This is the body of a small indoor tracked robot, 3,000 a year, which carries two gearmotors, two idlers, four posts and M3-mounted equipment; the datum is the middle of its top face, with X along the tracks and Z up. On the right, a 33 mm motor has its face at Y -37 and its axis at X 48.5, Z -22, with three M3 holes on a 27 mm circle, one straight above the axis, and an 8 mm bush at X 55; the idler's M4 screw, at X -57, Z -22 between 16 mm washers, must slide 5.75 mm outward and 0.75 mm inward and takes 26 N, at worst at Y -77, and the left side is the same turned half a turn about Z. M3 posts, 5 mm hexagons tightened to 0.5 N m, stand at X -56, Y ±29.3 and X 42.5, Y -22 and 29.3, four 1.3 mm motor leads come up through it, and it must stay above Z -41.

Everything hangs from one level, so a flat sheet with four ears bent down does the job without joints. I use 2 mm aluminium 5052, which bends well at a 2 mm inside radius; a 2 mm round relief ends each bend toward the middle of the frame. Laser cutting needs no tool at this volume.

The ears are 43.5 mm long and reach 36.5 mm below the top face. The idler's pull twists its ear: 3 x 26 x 39 / (43.5 x 4) = 17 MPa, which is low. The idler slot is 10.5 x 4.5 mm, centred 2.5 mm outward of the screw's given place, which yields the unequal travel.

The upper motor hole's edge is 2.8 mm from the bend and would stretch, so it is drilled afterwards. The top's long slots take M3 screws at any point. They are only 3.2 mm wide, so that a post in one keeps 6 mm² of seat. A 14.5 mm hole passes the leads.

The part in CadQuery (millimetres):

```python
"""Frame. Origin in the middle of the top face."""

from math import cos, radians, sin
import cadquery as cq

PITCH, LINKS = 8, 48
SHEET = 2
TEETH = 20
M3_CLEAR = 3.2
FRAME_LENGTH, FRAME_WIDTH, WAIST = 140, 78, 74.5
BEND_R = 2
RELIEF = 2  # bend reliefs
EAR_LENGTH, EAR_DEPTH, EAR_CORNER = 43.5, 36.5, 9
AXLE_DROP = 22
SLOT_WIDTH = M3_CLEAR
EDGE_SLOT_Y, INNER_SLOT_Y = 29.3, 13.6
FRAME_SLOTS = ((29.5, 63.5, EDGE_SLOT_Y), (-62, -27, EDGE_SLOT_Y), (-62, -23, INNER_SLOT_Y))  # from x, to x, at +-y
CABLE_HOLE_D, CABLE_HOLE_X = 14.5, -42.5
BOARD_HOLE_D, BOARD_HOLE_Y = 3.8, 22
POST_HOLE = (42.5, -BOARD_HOLE_Y)
BOARD_HOLES = [(57, BOARD_HOLE_Y), (57, -BOARD_HOLE_Y), (29, BOARD_HOLE_Y), (13, 29), (13, -29), (-6, 0), (-25.5, 0)]
SPARE_HOLE = (34.5, -7.5)  # in the idler ears, from the axle line
SHAFT_HOLE_D, MOUNT_HOLE_D, TENSION_SLOT = 8.5, 3.4, (10.5, 4.5)
SLOT_OUT = 2.5  # the slot's middle lies so far beyond a new track's idler, since wear only lengthens a track
SHAFT_OFFSET = 6.5
MOUNT_R, MOUNT_ANGLES = 13.5, (90, 210, 330)  # three M3 holes
RUN_LINKS = (LINKS - TEETH) // 2
SPAN = RUN_LINKS * PITCH
SPROCKET_X = 55
IDLER_X = SPROCKET_X - SPAN
MOTOR_X = SPROCKET_X - SHAFT_OFFSET
EAR_IN = FRAME_WIDTH / 2 - SHEET


def polar(r, angle):
    return r * cos(radians(angle)), r * sin(radians(angle))


def both_sides(points):
    return [(x, side * y) for x, y in points for side in (1, -1)]


def frame_top():
    """The flat top, out to where the ears' bends begin; between the ears it runs on to the waist."""
    gap, bend_start = FRAME_LENGTH - 2 * EAR_LENGTH, EAR_IN - BEND_R
    relief_x = (gap - RELIEF) / 2
    ear_x, waist_x = gap / 2, gap / 2 - RELIEF
    top = (
        cq.Workplane("XY")
        .moveTo(FRAME_LENGTH / 2, 0)
        .lineTo(FRAME_LENGTH / 2, bend_start)
        .lineTo(ear_x, bend_start)
        .threePointArc((relief_x, bend_start - RELIEF / 2), (waist_x, bend_start))
        .lineTo(waist_x, WAIST / 2)
        .lineTo(-waist_x, WAIST / 2)
        .lineTo(-waist_x, bend_start)
        .threePointArc((-relief_x, bend_start - RELIEF / 2), (-ear_x, bend_start))
        .lineTo(-FRAME_LENGTH / 2, bend_start)
        .lineTo(-FRAME_LENGTH / 2, 0)
        .mirrorX()
        .extrude(-SHEET)
    )
    for start, end, y in FRAME_SLOTS:
        top = (
            top.pushPoints(both_sides([((start + end) / 2, y)]))
            .slot2D(end - start, SLOT_WIDTH)
            .cutBlind(-SHEET)
        )
    return (
        top.pushPoints([(CABLE_HOLE_X, 0)]).hole(CABLE_HOLE_D)
        .pushPoints(BOARD_HOLES).hole(BOARD_HOLE_D)
        .pushPoints([POST_HOLE]).hole(M3_CLEAR)
    )


def ear_pair():
    """A motor ear and an idler ear below the bend, seen from outside, with y up from the axle line."""
    return (
        cq.Workplane("XZ", origin=(0, -EAR_IN, -AXLE_DROP))
        .pushPoints([(end * (FRAME_LENGTH - EAR_LENGTH) / 2, AXLE_DROP - EAR_DEPTH) for end in (1, -1)])
        .rect(EAR_LENGTH, EAR_DEPTH - SHEET - BEND_R, centered=(True, False))
        .extrude(SHEET)
        .edges("|Y").edges("<Z").fillet(EAR_CORNER)
        .pushPoints([(SPROCKET_X, 0)]).circle(SHAFT_HOLE_D / 2).cutBlind(SHEET)
        .pushPoints([(MOTOR_X + x, y) for x, y in [polar(MOUNT_R, a) for a in MOUNT_ANGLES]])
        .circle(MOUNT_HOLE_D / 2).cutBlind(SHEET)
        .pushPoints([(IDLER_X - SLOT_OUT, 0)]).slot2D(*TENSION_SLOT).cutBlind(SHEET)
        .pushPoints([(-SPARE_HOLE[0], SPARE_HOLE[1])]).circle(M3_CLEAR / 2).cutBlind(SHEET)
    )


def bend(start_x):
    """The quarter ring that joins an ear to the top."""
    outer = BEND_R + SHEET
    return (
        cq.Workplane("YZ", origin=(start_x, BEND_R - EAR_IN, -BEND_R - SHEET))
        .moveTo(0, outer)
        .threePointArc(polar(outer, 135), (-outer, 0))
        .lineTo(-BEND_R, 0)
        .threePointArc(polar(BEND_R, 135), (0, BEND_R))
        .close()
        .extrude(EAR_LENGTH)
    )


side = ear_pair().union(bend(-FRAME_LENGTH / 2)).union(bend(FRAME_LENGTH / 2 - EAR_LENGTH))

result = frame_top().union(side).union(side.rotate((0, 0, 0), (0, 0, 1), 180))
```
